Light strips at a robot's corners show guests where it is heading. This part fills one window in a moulded shell and spreads the light of the LEDs behind it.

x is from the robot's middle, z from the floor, y negative to the front.

- Window seen from the front: corners (78, 161), (187, 161), (194, 182), (91, 182), radius 2 mm. It widens inward by 0.6° a side.
- The shell is 3 mm thick. Its skin there is an arc of radius 1,500 mm, foremost at y = -243 (z = 161) and -242 (z = 182). It runs into a corner of radius 80 mm, centred near (125, -157).
- LEDs: one row at z = 171, x from 94 to 162, on a board at y = -214.
- Fitted from inside; it must stay in when luggage hits it.
- Wiped with cleaner. Two per robot, 4,000 a year.

Separate LEDs must read as one strip, and luggage will strike it. Opal polycarbonate scatters the light and takes knocks. It is injection moulded, because the face follows a curved shell and 4,000 are needed a year.

The lens fills the window with 0.15 mm of gap all round. Its face lies 0.3 mm under the shell's skin, so a flat object scrapes the shell first. The window's taper alone wouldn't hold the lens: it would jam only after 0.15 / tan 0.6° = 14 mm. The flange is larger than the window, so the lens goes in from behind and can't be pushed out forward.

Behind the shell a flange 1.6 mm thick laps the window by 2 mm, for the glue, which alone holds the lens against a blow from outside. It stops at x = 165; the lens itself runs on round the corner. Face to back, the lens is 3 + 1.6 - 0.3 = 4.3 mm thick.

Round the corner, a wall of that thickness would end in a pointed horn. The outer end is therefore cut blunt.

The model, in FreeCAD:

```python
"""Right diffuser."""

import math

import FreeCAD as App
import Part
from FreeCAD import Vector

HALF_W, HALF_D, CORNER_R, SIDE_R, END_R = 210, 245, 80, 2400, 1500
WALL = 3
DRAFT = 0.6
SHELL_SKEW = 25  # the sides are widest beyond the seam, for draft
SHELL_Z = (149, 187)  # the part of the shell's height round the light strip
LIGHT = [(78, 161), (187, 161), (194, 182), (91, 182)]
SCOOP_Z, SCOOP_DEPTH = (120, 185), 3.5
LENS_FLANGE, LENS_FLANGE_X = 1.6, 165
X, Y, Z = Vector(1, 0, 0), Vector(0, 1, 0), Vector(0, 0, 1)
FAR = 1000


def tan(degrees):
    return math.tan(math.radians(degrees))


def outline(points, radius, grow, y):
    """A polygon in an XZ plane, with all its corners rounded, then offset outward."""
    corners = [Vector(x, y, z) for x, z in points]
    count = len(corners)
    arcs = []
    for i, corner in enumerate(corners):
        u = (corner - corners[i - 1]).normalize()
        v = (corners[(i + 1) % count] - corner).normalize()
        centre = corner + (v - u) * (radius / (u.x * v.z - u.z * v.x))
        a, b, r = Y.cross(u), Y.cross(v), radius + grow
        arcs.append((centre + a * r, centre + (a + b).normalize() * r, centre + b * r))
    edges = []
    for i, arc in enumerate(arcs):
        edges.append(Part.Arc(*arc).toShape())
        edges.append(Part.LineSegment(arc[2], arcs[(i + 1) % count][0]).toShape())
    return Part.Wire(edges)


def plan(z, inset=0, half_w=HALF_W, half_d=HALF_D + SHELL_SKEW, corner=CORNER_R):
    """The shell's plan: four bowed sides and four round corners."""
    side, end = Vector(half_w - SIDE_R, 0, 0), Vector(0, half_d - END_R, 0)
    a, b, apart = SIDE_R - corner, END_R - corner, (end - side).Length
    along, way = (a * a - b * b + apart * apart) / (2 * apart), (end - side).normalize()
    centre = side + way * along + Z.cross(way) * math.sqrt(a * a - along * along)
    to_p, to_q = (centre - side).normalize(), (centre - end).normalize()
    r = corner - inset
    p, q = centre + to_p * r, centre + to_q * r
    m = centre + (to_p + to_q).normalize() * r
    w, d = half_w - inset, half_d - inset
    points = [
        (p.x, -p.y), (w, 0), (p.x, p.y), (m.x, m.y),
        (q.x, q.y), (0, d), (-q.x, q.y), (-m.x, m.y),
        (-p.x, p.y), (-w, 0), (-p.x, -p.y), (-m.x, -m.y),
        (-q.x, -q.y), (0, -d), (q.x, -q.y), (m.x, -m.y),
    ]
    points = [Vector(x, y + SHELL_SKEW, z) for x, y in points]
    points.append(points[0])
    return Part.Wire([Part.Arc(*points[i:i + 3]).toShape() for i in range(0, 16, 2)])


def scoop(wall):
    """The skin in the hollow round a light strip: deepest at its top, it runs out downward and round the corner."""
    bottom, top = SCOOP_Z
    return Part.makeLoft(
        [plan(z, wall, HALF_W + 2.5, HALF_D + SHELL_SKEW - depth)
         for z, depth in ((bottom - 4, -0.4), (top + 4, SCOOP_DEPTH))],
        True, True)


def shell_body(wall):
    """A base shell round the light strip as a solid, so far under its skin. It is drawn with its end toward -y."""
    low, high = SHELL_Z
    body = Part.Face(plan(low, wall)).extrude(Vector(0, 0, high - low))
    return body.common(scoop(wall))


def light_window(grow=0):
    """The outline of a light strip, drawn through the shell from the front; it widens inward, for draft."""
    return Part.makeLoft(
        [outline(LIGHT, 2, grow + (HALF_D - depth) * tan(DRAFT), -depth) for depth in (170, HALF_D + 5)],
        True, True)


def prism(points, direction):
    """A polygon, extruded."""
    return Part.Face(Part.makePolygon(points + points[:1])).extrude(direction)


flange = light_window(2).common(prism(
    [Vector(0, -HALF_D, 0), Vector(LENS_FLANGE_X - 0.5, -HALF_D, 0),
     Vector(LENS_FLANGE_X, -200, 0), Vector(0, -200, 0)], Z * FAR))
flange = flange.common(shell_body(WALL))

lens = light_window(-0.15).common(shell_body(0.3))
lens = lens.fuse(flange).removeSplitter()

# What lies behind a lens; its outer end is cut blunt.
lens = lens.cut(shell_body(WALL + LENS_FLANGE))
lens = lens.cut(prism(
    [Vector(0, y, z) for y, z in [(-208.5, 149), (-184, 192), (-150, 192), (-150, 149)]], X * HALF_W))

result = lens.removeSplitter()
Part.show(result)
```
